In a household refrigerator, about 0.5 g/s of liquid isobutane must be throttled from some 6 bar to 0.6 bar on its way to the evaporator, without a moving valve, and be cooled by the returning vapour as it goes. With x from the cabinet's middle, y back from its front and z from the floor, the tube starts at x = -235, y = 487, z = 95, 10 mm up inside the drier, which it leaves downwards, and ends at x = -216, y = 487, z = 896, 10 mm up inside a 2 mm socket, which it enters from below; the vapour's copper line, 6.35 mm across, runs upright at x = -200, y = 487 from z = 120 to 940. There is free room in the compressor's bay, between x = -240 and -130, y = 356 and 500, z = 40 and 85, and the yearly need is 300,000.

A long, narrow tube throttles by friction alone. I choose drawn copper, 2 mm outside with a 0.7 mm bore, 2.6 m long; the flow must be confirmed by test.

The direct way is only about 0.9 m. Resistance goes roughly with length over the fifth power of the bore, so a tube that short would need 0.7 x (0.9 / 2.6)^0.2 = 0.57 mm, which dirt or ice blocks sooner.

The spare length is wound into a square coil of 86 mm, just over five turns, low in the bay. It climbs 4 mm a turn, so neighbouring turns are drawn 2 mm apart. All bends have a 30 mm radius, which keeps the bore open.

A level way out would cross the top turn only 0.6 mm above it, so it climbs 10 mm towards the vapour line and crosses 7 mm above. The way in runs 1.3 mm below the first turn. Shaken by the compressor, bare tubes so close could chafe through and leak flammable isobutane, so I have the turns and the way in held apart by soft foam tape, 20 mm wide, at the middle of each of the coil's four sides: one strip outside and one inside, pressed together between the tubes. The tape is 1 mm thick, since the coil has only 2 mm of free room in front, and it is stuck on at the bench, before the tube is hung.

From the coil the tube rises touching the vapour line, for about 0.7 m, where it is soldered on and gives up heat. At the top it leans 12 mm aside to reach its socket.

CAD program (FreeCAD, mm):

```python
"""Capillary."""

import math

import FreeCAD as App
import Part
from FreeCAD import Vector

SUCTION_TUBE = (6.35, 0.75, 20)
CAPILLARY_TUBE = (2, 0.65, 30)
SOCKET = 10
RISER_Y = 487
SUCTION_X = -200
FEED_X = -216
LOOP_OUT = (-235, RISER_Y)
LOOP_END = 165
FEED_END = 900
COUPLING_L = 24
DRIER_L = 90
COIL_AT = (-192, 402, 50)
COIL_SIDE = 86
COIL_TURNS = 6  # foam tape, not drawn, parts the turns at the middle of each side
LEAD_RISE = 10  # lifts the way out clear of the top turn


def capillary_path():
    (x, y, z), half, beside = COIL_AT, COIL_SIDE / 2, SUCTION_X - (SUCTION_TUBE[0] + CAPILLARY_TUBE[0]) / 2
    corners = [(x - half, y - half), (x + half, y - half), (x + half, y + half), (x - half, y + half)]
    coil = [(*corners[i % 4], z + i) for i in range(4 * COIL_TURNS - 2)]
    return [(*LOOP_OUT, LOOP_END + 2 * SOCKET - DRIER_L), (*LOOP_OUT, z), *coil, (beside, RISER_Y, coil[-1][2] + LEAD_RISE),
            (beside, RISER_Y, FEED_END - 70), (FEED_X, RISER_Y, FEED_END - 35), (FEED_X, RISER_Y, FEED_END + 2 * SOCKET - COUPLING_L)]


def rounded_path(points, radius):
    """Wire along the points, with an arc at each corner."""
    edges = []
    start = points[0]
    for before, corner, after in zip(points, points[1:], points[2:]):
        back = (before - corner).normalize()
        ahead = (after - corner).normalize()
        half_angle = back.getAngle(ahead) / 2
        setback = radius / math.tan(half_angle)
        arc_start = corner + back * setback
        arc_end = corner + ahead * setback
        arc_middle = corner + (back + ahead).normalize() * (radius / math.sin(half_angle) - radius)
        edges.append(Part.LineSegment(start, arc_start).toShape())
        edges.append(Part.Arc(arc_start, arc_middle, arc_end).toShape())
        start = arc_end
    edges.append(Part.LineSegment(start, points[-1]).toShape())
    return Part.Wire(edges)


def tube(points, d, wall, radius):
    """Tube along the points; without a wall, the room that it takes."""
    points = [Vector(*p) for p in points]
    path = rounded_path(points, radius)

    def sweep(r):
        section = Part.Wire(Part.makeCircle(r, points[0], points[1] - points[0]))
        return path.makePipeShell([section], True, False)

    body = sweep(d / 2)
    if wall:
        body = body.cut(sweep(d / 2 - wall))
    return body


result = tube(capillary_path(), *CAPILLARY_TUBE)
Part.show(result)
```
